- Front half of the skin over the metal yoke at the top of a running robot's left thigh. It keeps hands and dirt out and carries no leg load.
- Datum: thigh's vertical turning axis, at the height of the hip's fore-and-aft roll axis. X forward, Y outward, Z up, mm.
- Yoke: front face at x = 32, 52 wide, from z = 26 down to −112, with M3 threads at y = ±11, z = −36.
- Back half: meets this one at x = 7. Its 2.9 mm tapping screws come forward at (y, z) = (35, −103), (−35, −103) and (34, −62).
- Hip barrel: Ø88 about the roll axis, ending at x = 18. It stays in view while the leg rolls 30° in and 40° out.
- Hip pitch drive: Ø95 about the crosswise axis at x = −23, z = 0, on the pelvis side. Its end is at y = −47.5 when the leg hangs straight, and it doesn't roll with the leg.
- Lower thigh skin: starts at z = −113.5 and turns under this part.
- Outdoor use; its colour must match the silver skin around it. 50 a year.

Fifty curved shells a year don't pay for a mould, so this one is sintered in PA12 with a 2 mm wall and painted.

Two Ø9 posts reach back from the skin to the yoke's face. Each is bored from the front with a 6.2 mm well, which sinks the M3 head and leaves a 2 mm floor under it. Three more Ø9 bosses run to the seam at x = 7. Their 2.3 mm pilots, 8 mm deep, take the tapping screws from the back half, so those heads don't show from the front.

The upper skin is cut back to x = 19, which clears the barrel's end by 1 mm and leaves the barrel in view. Lower down, where the skin reaches behind that plane, a Ø91 cut keeps 1.5 mm round the barrel. Above about z = −91 the side toward the pelvis is open behind x = 19, for the leg's inward roll. Just ahead of that plane, a Ø98 cut clears the pitch drive's end when the leg is 30° in. The bottom edge stops at z = −112.5, 1 mm above the turning thigh skin. A shallow oval line is scored in the front.

The hollow stops at z = 39, 2 mm below the top of the skin, so the crown is closed. If it ran on through the top at z = 41, it would leave a notch about 7 mm wide and some 4 mm forward from x = 19, where rain and dirt would fall in.

The part in build123d (millimetres):

```python
"""Left tongue front."""

import math
from bisect import bisect
from functools import cache
from itertools import accumulate
from build123d import *

THIGH_X = 23  # yaw axis and knee lie ahead of the hip
RANGE = {"hip pitch": (-65, 120), "hip roll": (-30, 40), "hip yaw": (-30, 40), "knee": (0, 130),
         "ankle pitch": (-45, 25), "ankle roll": (-15, 15),
         "waist yaw": (-60, 60), "waist pitch": (-20, 20), "waist roll": (-20, 20),
         "shoulder pitch": (-80, 160), "shoulder roll": (-10, 120), "arm yaw": (-90, 90), "elbow": (0, 130),
         "neck yaw": (-60, 60), "neck pitch": (-25, 25)}
LEFT = 1
WALL = 2  # printed covers
HIP_BARREL_D = 88
HIP_DRUM_D = 95
THIGH_ROWS = [(-335, 0, 38, -33, 29, 3), (-308, -4, 40, -42, 36, 3.2), (-280, -11, 46, -43, 37.5, (3, 4.2)), (-240, -23, 49, -42, 39, (2.7, 3.2)),
              (-180, -43, 50, -43, 43, (2.5, 2.6)), (-120, -45, 47, -43, 43, 2.5), (-50, -44, 42, -42, 42, 2.7), (0, -40, 40, -41, 41, 3.4),
              (20, -30, 37, -35, 35, 3.4), (34, -10, 32, -22, 22, 3), (41, 8, 25, -7, 7, 2.4)]
THIGH_SEAM_Z, THIGH_SPLIT_X = -113, 7
POST_D, WELL_D, PILOT_D, POST_FLOOR, TIE_FLOOR = 9, 6.2, 2.3, 2, 2.5
TONGUE_TIES = [(35, -103), (-35, -103), (34, -62)]
TONGUE_WINDOW = [(19, 60), (19, -22), (-55, -52), (-55, 60)]  # shows the roll barrel
GROIN = [(-60, -99), (-41, -91), (12, -58), (12, 0), (-60, 0)]  # the thigh is open toward the pelvis: y, z
TONGUE_OVAL = ((0, -12), (21, 33))
SCORE = 0.6
HIP_FLANGE_X = 43  # output face of the roll module
TONGUE = 12
X, Y, Z = Vector(1, 0, 0), Vector(0, 1, 0), Vector(0, 0, 1)
CUT, KEEP = Mode.SUBTRACT, Mode.INTERSECT
FAR = 500


def across(axis, at):
    """The sketch plane square to an axis; its coordinates are the two other axes, in the order x, y, z."""
    return {"x": Plane.YZ.offset(at), "y": Plane.XZ.offset(-at), "z": Plane.XY.offset(at)}[axis]


def polygon(corners, grow=0):
    """A sketch through corners (u, v) or (u, v, radius)."""
    with BuildSketch() as sketch:
        with BuildLine():
            Polyline(*[c[:2] for c in corners], close=True)
        make_face()
        for u, v, radius in (c for c in corners if len(c) > 2):
            fillet(sketch.vertices().sort_by_distance((u, v, 0))[0], radius)
        if grow:
            offset(amount=grow, kind=Kind.INTERSECTION)
    face = sketch.face()
    return face if face.normal_at().Z > 0 else -face


def oblong(u, v, radius=0):
    """A rectangle over the spans u and v."""
    size = abs(u[1] - u[0]), abs(v[1] - v[0])
    with BuildSketch() as sketch:
        with Locations((sum(u) / 2, sum(v) / 2)):
            RectangleRounded(*size, radius) if radius else Rectangle(*size)
    return sketch.sketch


def discs(d, *centres):
    with BuildSketch() as sketch:
        with Locations(*(centres or [(0, 0)])):
            Circle(d / 2)
    return sketch.sketch


def oval(at, radii, lean=0, grow=0):
    with BuildSketch() as sketch:
        with Locations(at):
            Ellipse(radii[0] + grow, radii[1] + grow, rotation=lean)
    return sketch.sketch


def both(half):
    return -half, half


def pad(axis, span, sketch, mode=Mode.ADD, at=Location()):
    """Extrudes a sketch over a span along an axis."""
    way = (at * Pos({"x": X, "y": Y, "z": Z}[axis])).position - at.position
    return extrude(at * (across(axis, min(span)) * sketch), abs(span[1] - span[0]), dir=way, mode=mode)


def seat(at, axis, x_way=None, side=LEFT):
    """A place whose Z points along axis; on the right side, its mirror image."""
    flip = lambda v: Vector(Vector(v).X, side * Vector(v).Y, Vector(v).Z)
    x_way = x_way or (Y if abs(Vector(axis).X) > 0.9 else X)
    return Location(Plane(flip(at), flip(x_way), flip(axis)))


def handed(part, side):
    return part if side == LEFT else mirror(part, Plane.XZ)


def main_solid(builder):
    """Drops the offcuts that trimming leaves."""
    return builder.solids().sort_by(SortBy.VOLUME)[-1]


def section(u0, u1, v0, v1, front, back):
    """A rounded outline over two spans, with a fullness for each half."""
    u, v, edges = (u0 + u1) / 2, (v0 + v1) / 2, []
    for deep, power in ((u1 - u, front), (u0 - u, back)):
        turns = [k * math.pi / 400 for k in range(401)]
        fine = [Vector(u + deep * (math.sin(t) ** (2 / power) if 0 < k < 400 else 0), v + (v1 - v) * math.copysign(abs(math.cos(t)) ** (2 / power), math.cos(t)))
                for k, t in enumerate(turns)]
        run = [0, *accumulate((b - a).length for a, b in zip(fine, fine[1:]))]
        spots = [(bisect(run, s := run[-1] * k / 12) - 1, s) for k in range(1, 12)]
        points = [fine[0], *(fine[i] + (fine[i + 1] - fine[i]) * ((s - run[i]) / (run[i + 1] - run[i])) for i, s in spots), fine[-1]]
        ways = [Vector(math.copysign(run[-1] / 12, way * deep), 0) for way in (1, -1)]
        edges.append(Edge.make_spline(points, ways, parameters=list(range(13)), scale=False))
    return Wire(edges)


def even(rows, count=22):
    """Rows at even steps, on curves that pass through the given ones and never overshoot them."""
    steps = [math.hypot(b[0] - a[0], max(abs(v - u) for u, v in zip(a[1:5], b[1:5]))) for a, b in zip(rows, rows[1:])]
    rates = [[(v - u) / h for u, v in zip(a, b)] for a, b, h in zip(rows, rows[1:], steps)]
    slopes = [rates[0], *([2 * p * q / (p + q) if p * q > 0 else 0 for p, q in zip(a, b)] for a, b in zip(rates, rates[1:])), rates[-1]]
    for i in range(count):
        s, k = i * sum(steps) / (count - 1), 0
        while k < len(steps) - 1 and s > steps[k]:
            s, k = s - steps[k], k + 1
        t, h = s / steps[k], steps[k]
        yield [(1 + 2 * t) * (1 - t) ** 2 * a + t * (1 - t) ** 2 * h * p + t * t * (3 - 2 * t) * b + t * t * (t - 1) * h * q
               for a, b, p, q in zip(rows[k], rows[k + 1], slopes[k], slopes[k + 1])]


@cache
def lofted(rows, wall, axis):
    rows = list(even([(*r[:5], *(r[5] if isinstance(r[5], tuple) else (r[5], r[5]))) for r in rows]))
    wires = []
    for k, row in enumerate(rows):
        a, b = rows[max(k - 1, 0)], rows[min(k + 1, len(rows) - 1)]
        spans = [row[i] + wall * math.hypot(1, (b[i] - a[i]) / (b[0] - a[0])) * (1 if i % 2 else -1) for i in range(1, 5)]
        past = 0.5 * bool(wall) * ((k == len(rows) - 1) - (k == 0))
        if min(spans[1] - spans[0], spans[3] - spans[2]) > 4:
            wires.append(across(axis, row[0] + past) * section(*spans, *row[5:]))
    return Solid.make_loft(wires)


def body(rows, wall=0, axis="z"):
    """A smooth solid through rows; with wall, the room inside it, which runs out past each end unless it has narrowed to 4 mm there."""
    return lofted(tuple(rows), wall, axis)


def bore(places, d, depth, above=0, mode=CUT):
    with Locations(*[place * Pos(0, 0, above) for place in places]):
        Cylinder(d / 2, depth + above, align=(Align.CENTER, Align.CENTER, Align.MAX), mode=mode)


def ties(x, centres):
    return [seat((x, y, z), -X) for y, z in centres]


def raised(places, by):
    return [place * Pos(0, 0, by) for place in places]


def hollow(form, posts=(), seam_ties=(), wall=WALL, reach=70):
    """A cover from its form: the room is left out, but for posts and tie bosses, and these are bored from outside."""
    with BuildPart() as room:
        add(form(wall))
        if posts:
            bore(posts, POST_D, 0, reach)
        if seam_ties:
            bore(seam_ties, POST_D, reach, reach)
    with BuildPart() as shell:
        add(form(0))
        add(room.part, mode=CUT)
        if posts or seam_ties:
            bore(raised(posts, POST_FLOOR) + raised(seam_ties, TIE_FLOOR), WELL_D, 0, reach)
            bore([*posts, *seam_ties], 3.4, 0, TIE_FLOOR)
        if seam_ties:
            bore(seam_ties, PILOT_D, 8)
    return shell.part


def cut_from(shell, axis, span):
    """The part of a cover that lies in a span along an axis."""
    with BuildPart() as part:
        add(shell)
        pad(axis, span, oblong(both(FAR), both(FAR)), KEEP)
    return main_solid(part)


TONGUE_POSTS = [seat((HIP_FLANGE_X + TONGUE, y, -36), X) for y in both(11)]


def tongue_form(wall):
    """The thigh's form; the room in it stops below the top, so that the crown is closed."""
    with BuildPart() as form:
        add(body(THIGH_ROWS, wall))
        if wall:
            pad("z", (THIGH_ROWS[-1][0] - wall, FAR), discs(FAR), CUT)
    return form.part


@cache
def tongue_shell():
    """The thigh above its seam, drawn about the yaw axis."""
    hip, swung = Pos(-THIGH_X, 0, 0), Pos(-THIGH_X, 0, 0) * Rot(-RANGE["hip roll"][0], 0, 0)
    with BuildPart() as groove:
        pad("x", (25, FAR), oval(*TONGUE_OVAL, grow=0.5))
        pad("x", (25, FAR), oval(*TONGUE_OVAL, grow=-0.5), CUT)
        add(body(THIGH_ROWS, SCORE), mode=CUT)
    with BuildPart() as shell:
        add(cut_from(hollow(tongue_form, [hip * p for p in TONGUE_POSTS], ties(THIGH_SPLIT_X, TONGUE_TIES)), "z", (THIGH_SEAM_Z + 0.5, FAR)))
        pad("y", both(FAR), polygon(TONGUE_WINDOW), CUT)
        pad("x", (-FAR, TONGUE_WINDOW[0][0]), discs(HIP_BARREL_D + 3), CUT)
        pad("x", (-FAR, TONGUE_WINDOW[0][0]), polygon(GROIN), CUT)
        pad("y", (-FAR, -44), discs(HIP_DRUM_D + 3), CUT, swung)
        add(groove.part, mode=CUT)
    return shell.part


def make_tongue_front(side):
    return handed(cut_from(tongue_shell(), "x", (THIGH_SPLIT_X, FAR)), side)


result = make_tongue_front(*(LEFT,))
```
